The deck is the floor of a quadcopter's electronics bay and the upper jaw that clamps its arms. Coordinates in mm from a point on the centre line, nose toward -x.

From below, M3 screws come up through a 2.5 plate and the 6 thick arms at (-36.8, ±15.0), (-33.9, ±5.4), (21.8, ±13.6) and (13.9, ±6.0). Boards cover some of these places, so nobody can hold a nut there later.

On top stand:
- two boards on a 30.5 square of M3 screws centred on x = -30; the lower one is a speed controller that gets hot underneath;
- a video transmitter, also hot, on a 30.5 square centred on x = 58;
- M3 standoffs at (3.5, ±15.5) and (92.5, ±10.5);
- a cable tie round the battery leads, through the deck at (2, ±6.2).

Each front rotor lifts 20 N at 120.5 from the centre line, and the arms only butt there. We build 300 a year.

Upward thrust bends the arms up, so the deck is the compression skin. With 8.25 mm between the plates' mid-planes, a front rotor gives 20 x 120.5 / 8.25 = 292 N. The narrowest bridge above the front arms, between two windows, is 14 mm wide, and 9.8 mm is left beside a nut hole: 292 / (9.8 x 2) = 15 MPa. Sheet of 2 mm 6061-T6 carries that easily, routed and anodised.

The eight arm holes are 4.2 mm, for press nuts that stay in the deck, so the arm screws need no spanner above. All other holes are 3.2 mm clearance, the tie's two included.

Four windows let air to the hot boards and save mass: two under the speed controller, one under the transmitter and one behind it. Around the transmitter the deck narrows to 27 mm and keeps 38 mm only at two pairs of ears, which carry its screws. Window corners have a 3.5 mm radius, so a stout cutter can make them.

The model, in CadQuery:

```python
"""Deck."""

import math
import cadquery as cq

DECK_T = 2
FRONT_MOTOR, REAR_MOTOR = (-68, -120.5), (117.5, -106)
FRONT_HEADING, REAR_HEADING = -106.5, -44
MID_X, MID_Y = 3.5, 15.5
TAIL_X, TAIL_Y = 92.5, 10.5
STACK_X, VTX_X = -30, 58
STACK_PITCH = 30.5  # standard 30.5 x 30.5 M3 board pattern
M3_CLEAR = 3.2
PRESS_NUT_HOLE = 4.2
FRONT_SCREWS, REAR_SCREWS = (-110, -120), (-133, -144)
DECK_EDGE = [(-50.5, 20, 4), (-32, 20, 6), (-26, 18, 8), (-20, 20, 6), (-10, 20, 5), (-5, 18, 6), (0, 19.5, 6), (26, 19.5, 5), (31, 17.5, 8), (37, 17.5, 3), (39.5, 19, 3), (46, 19, 3), (49, 13.5, 3), (67, 13.5, 3), (70, 19, 3), (76.5, 19, 3), (79.5, 13.5, 3), (86, 13.5, 6), (89, 14.7, 6), (96.7, 14.7, 4)]
DECK_WINDOWS = [(-48, -40, 18), (-26, -3, 20), (46, 70, 16), (74, 86, 14)]  # air for the speed controller and the transmitter
WINDOW_R = 3.5
TIE_X = 2
TIE_HOLE_Y = 6.2


def outline(corners):
    """A closed wire through corners (x, y, radius), each rounded by a tangent arc."""
    points, ends = [cq.Vector(x, y) for x, y, _ in corners], []
    for k, (corner, (_, _, radius)) in enumerate(zip(points, corners)):
        back, on = (points[k - 1] - corner).normalized(), (points[(k + 1) % len(points)] - corner).normalized()
        run = radius * math.tan(math.acos(-back.dot(on)) / 2)
        start, end = corner + back * run, corner + on * run
        ends.append(((start.x, start.y), (end.x, end.y)))
    wire = cq.Workplane("XY").moveTo(*ends[0][1])
    for start, end in ends[1:] + ends[:1]:
        wire = wire.lineTo(*start).tangentArcPoint(end, relative=False)
    return wire.close()


def both_sides(half):
    return half + [(x, -y, r) for x, y, r in reversed(half) if y]


def pair(x, y):
    return [(x, -y), (x, y)]


def square(x):
    return pair(x - STACK_PITCH / 2, STACK_PITCH / 2) + pair(x + STACK_PITCH / 2, STACK_PITCH / 2)


def on_arm(motor, heading, along, across=0):
    c, s = math.cos(math.radians(heading)), math.sin(math.radians(heading))
    return motor[0] + along * c - across * s, motor[1] + along * s + across * c


DECK_POSTS = pair(MID_X, MID_Y) + pair(TAIL_X, TAIL_Y)
STACK_HOLES, VTX_HOLES = square(STACK_X), square(VTX_X)
TIE_HOLES = pair(TIE_X, TIE_HOLE_Y)
ARM_HOLES = [p for motor, heading, screws in ((FRONT_MOTOR, FRONT_HEADING, FRONT_SCREWS), (REAR_MOTOR, REAR_HEADING, REAR_SCREWS)) for u in screws for x, y in [on_arm(motor, heading, u)] for p in pair(x, -y)]


part = outline(both_sides(DECK_EDGE)).extrude(DECK_T)

for start, end, width in DECK_WINDOWS:
    window = (
        cq.Workplane("XY")
        .center((start + end) / 2, 0)
        .rect(end - start, width)
        .extrude(DECK_T)
        .edges("|Z")
        .fillet(WINDOW_R)
    )
    part = part.cut(window)

result = (
    part.faces(">Z")
    .workplane(origin=(0, 0, DECK_T))
    .pushPoints(DECK_POSTS + STACK_HOLES + VTX_HOLES + TIE_HOLES)
    .hole(M3_CLEAR)
    .faces(">Z")
    .workplane(origin=(0, 0, DECK_T))
    .pushPoints(ARM_HOLES)
    .hole(PRESS_NUT_HOLE)
)
```
